Requirements for the inner anchor of a small rover's tail skid, five a year:

Datum: the tail tube's axis; lengths run rearward along it from the wheel axis.

- Hold the front end of an 18 mm tube, which starts at 18 and is bonded in.
- Sit on two 9 mm plastic bosses with M3 inserts, 20 mm to either side of the axis at 28. Their tops lie in the plane of the tube's axis, and the screws come from above.
- Stay between 13 and 46: motors lie ahead, and a tunnel that also guides the tube lies behind.
- Pass through a body opening 56 mm wide.
- A 30 N upward knock on the tail's tip levers the front end down on the bosses with about 90 N.
- The bosses are sintered, so their positions vary by a few tenths.

The knock pushes the socket down, so the ears rest on top of the bosses and the screws are not pulled. Each ear takes 45 N about 8.5 mm from the barrel; at 4 mm thick and 24 mm long it sees about 6 MPa.

Barrel and ears share one outline, so the socket is milled from 6061 with outline and bores from above, then faced off from below. The ear holes are drilled in a jig.

The barrel is 23 mm in diameter and 24 mm long. Its 18.2 mm bore leaves 0.1 mm all round for adhesive and gives the tube 22 mm of grip. A 2 mm stop with a 14 mm hole sets the tube's depth. The ears span 50 mm, which passes the 56 mm opening, and 3.8 mm holes absorb the scatter of the sintered bosses. Fillets of 4.5 mm join ears and barrel.

The model, in build123d:

```python
"""Tail socket. z runs rearward along the tube's axis from the socket's front face, which lies at 16 from the wheel axis; x points up."""

from build123d import *

LOOSE = {3: 3.8, 4: 5}  # where a sintered or folded piece sets the hole pattern
LEAD_IN = 0.4
TAIL_SOCKET_L = 24
TAIL_SOCKET_D = 23
TAIL_BORE = 18.2
TAIL_STOP = 2
TAIL_STOP_D = 14
EAR_T = 4
EAR_SPAN = 50
EAR_HOLE_Y = 20
EAR_FILLET = 4.5


def up(z):
    return Pos(0, 0, z)


AHEAD = Rot(0, 90, 0)


def tail_socket_section():
    with BuildSketch() as section:
        Circle(TAIL_SOCKET_D / 2)
        Rectangle(EAR_T, EAR_SPAN, align=(Align.MIN, Align.CENTER))
        fillet([v for v in section.vertices() if 1 < abs(v.Y) < EAR_HOLE_Y], EAR_FILLET)
    return section.sketch


with BuildPart() as socket:
    extrude(tail_socket_section(), amount=TAIL_SOCKET_L)
    Hole(TAIL_STOP_D / 2)
    with Locations(up(TAIL_SOCKET_L)):
        CounterSinkHole(TAIL_BORE / 2, TAIL_BORE / 2 + LEAD_IN, TAIL_SOCKET_L - TAIL_STOP, 90)
    with Locations(*[Pos(EAR_T, way * EAR_HOLE_Y, TAIL_SOCKET_L / 2) * AHEAD for way in (-1, 1)]):
        Hole(LOOSE[3] / 2, EAR_T)

result = socket.part
```
